The upper ends of seven back slats are fixed to this rail, and it joins the two uprights of the chair's back. Datum: the front face of the centre slat at rail height, measured rearward.

The slats are 19 mm thick, with their front faces touching a hollow of 545 mm radius. Each is turned 7.7° from the next, and they stand about 81 mm apart here. The uprights end square under the rail. They are 38 mm wide, centred 233 mm either side of the middle, and their rear faces lie 40 mm behind the datum.

A sitter pushes the centre slat rearward with 330 N at this height. The rail is seen from behind. It stays outdoors, and we need 400 a year.

The rail must hold the slats in their curve and bend little between the uprights. I rout it from 38 mm HDPE board laid flat, so the hollow is simply part of the outline.

The front has a flat for each slat, because a slat screwed to a plain hollow would bear on its two edges only. The rear is a gentle arc, 66 mm behind the datum in the middle and 40 mm at the ends, flush with the uprights. That makes the rail 47 mm deep in the middle and 79 mm at the ends, over a length of 504 mm.

The push gives 330 × 466 / 4 = 38 Nm in the middle. On 38 × 47² / 6 = 14,000 mm³ that is 2.7 MPa, about 3 with the slat's pilot hole.

Two countersunk 5 × 70 screws at each end go down 32 mm into the upright. Seven pilots in the front take one 4 × 40 screw per slat.

The model, in FreeCAD:

```python
"""Top back rail."""

import FreeCAD as App
import Part
from FreeCAD import Vector
from math import cos, degrees, radians, sin

THICK = 38
THIN = 19
INSIDE_R = 10  # inside corners that the router leaves
BASE_X = 214  # inner face of the upright
RAIL_X = BASE_X + THICK  # outer face of the upright, where the rail ends
BACK_R = 545
BACK_PITCH, BACK_GAP, BACK_FAN = 73, 9.5, 1.75
BACK_RAIL_UP = 260
STILE_REAR = 40
OUTER_TOP_SCREW = -18
BACK_RAIL_REAR = 66
TOP_SCREW_Y = (5, 26)
FACET = BACK_PITCH / BACK_R  # radians from slat to slat
APEX = BACK_PITCH / radians(BACK_FAN)  # the slats fan from a point so far down
SLAT_SCREW = (4, 40)
LONG_SCREW = (5, 70)
PILOT, PILOT_EXTRA, SCREW_PLAY = {4: 3, 5: 3.5}, 1, 0.5


def back_slat_place(k):
    """Slat k, from -3 to 3: turned round the hollow of the back, then fanned in its own plane."""
    turn = App.Rotation(Vector(0, 0, 1), -degrees(k * FACET))
    hollow = App.Placement(Vector(0, -BACK_R, 0), turn) * App.Placement(Vector(0, BACK_R, 0), App.Rotation())
    return hollow * App.Placement(Vector(-k * BACK_PITCH, 0, 0), App.Rotation()) * fan(k)


def fan(k):
    turn = App.Rotation(Vector(0, 1, 0), k * BACK_FAN)
    return App.Placement(Vector(0, 0, -APEX), turn) * App.Placement(Vector(0, 0, APEX), App.Rotation())


def on_slat(k, across, level):
    """The place on slat k's face at that level of the back; z points out of the face."""
    up = (level + APEX + across * sin(radians(k * BACK_FAN))) / cos(radians(k * BACK_FAN)) - APEX
    return BACK_SLATS[k] * App.Placement(Vector(across, 0, up), App.Rotation(Vector(1, 0, 0), 90))


def half_width(level):
    return (BACK_PITCH * (1 + level / APEX) - BACK_GAP) / 2


def behind_outer_slat(x):
    """How far rearward the outer slat's rear face lies at x."""
    return (BACK_R + THIN - x * sin(3 * FACET)) / cos(3 * FACET) - BACK_R


BACK_SLATS = {k: back_slat_place(k) for k in range(-3, 4)}
TOP_RAIL_SCREWS = [(side * (BASE_X + THICK / 2), y) for side in (1, -1) for y in TOP_SCREW_Y]
TOP_SLAT_SCREWS = {k: on_slat(k, OUTER_TOP_SCREW * int(k / 3), BACK_RAIL_UP) for k in BACK_SLATS}


def back_rail(level, end):
    """Hollow in front, with a flat for each slat."""
    edges = [
        on_slat(k, side * half_width(level), level).multVec(Vector(0, 0, -THIN))
        for k in BACK_SLATS
        for side in (-1, 1)
    ]
    front = [(-end, behind_outer_slat(end)), *((p.x, p.y) for p in edges[1:-1]), (end, behind_outer_slat(end))]
    bottom = -THICK / 2
    outline = Part.makePolygon(
        [Vector(x, y, bottom) for x, y in [(-end, STILE_REAR), *front, (end, STILE_REAR)]]
    )
    rear = Part.Arc(
        Vector(end, STILE_REAR, bottom),
        Vector(0, BACK_RAIL_REAR, bottom),
        Vector(-end, STILE_REAR, bottom),
    ).toShape()
    body = Part.Face(Part.Wire(outline.Edges + [rear])).extrude(Vector(0, 0, THICK))
    corners = [
        e for e in body.Edges
        if e.BoundBox.ZLength > THICK / 2 and abs(e.CenterOfMass.x) < end - 1
    ]
    return body.makeFillet(INSIDE_R, corners)


rail = back_rail(BACK_RAIL_UP, RAIL_X)

down = Vector(0, 0, -1)
for x, y in TOP_RAIL_SCREWS:
    top = Vector(x, y, THICK / 2)
    hole = Part.makeCylinder((LONG_SCREW[0] + SCREW_PLAY) / 2, THICK, top, down)
    countersink = Part.makeCone(LONG_SCREW[0], 0, LONG_SCREW[0], top, down)
    rail = rail.cut(hole.fuse(countersink))

for screw in TOP_SLAT_SCREWS.values():
    pilot = Part.makeCylinder(PILOT[SLAT_SCREW[0]] / 2, SLAT_SCREW[1] + PILOT_EXTRA, Vector(0, 0, 0), down)
    pilot.Placement = screw
    pilot.translate(Vector(0, 0, -BACK_RAIL_UP))
    rail = rail.cut(pilot)

result = rail
Part.show(result)
```
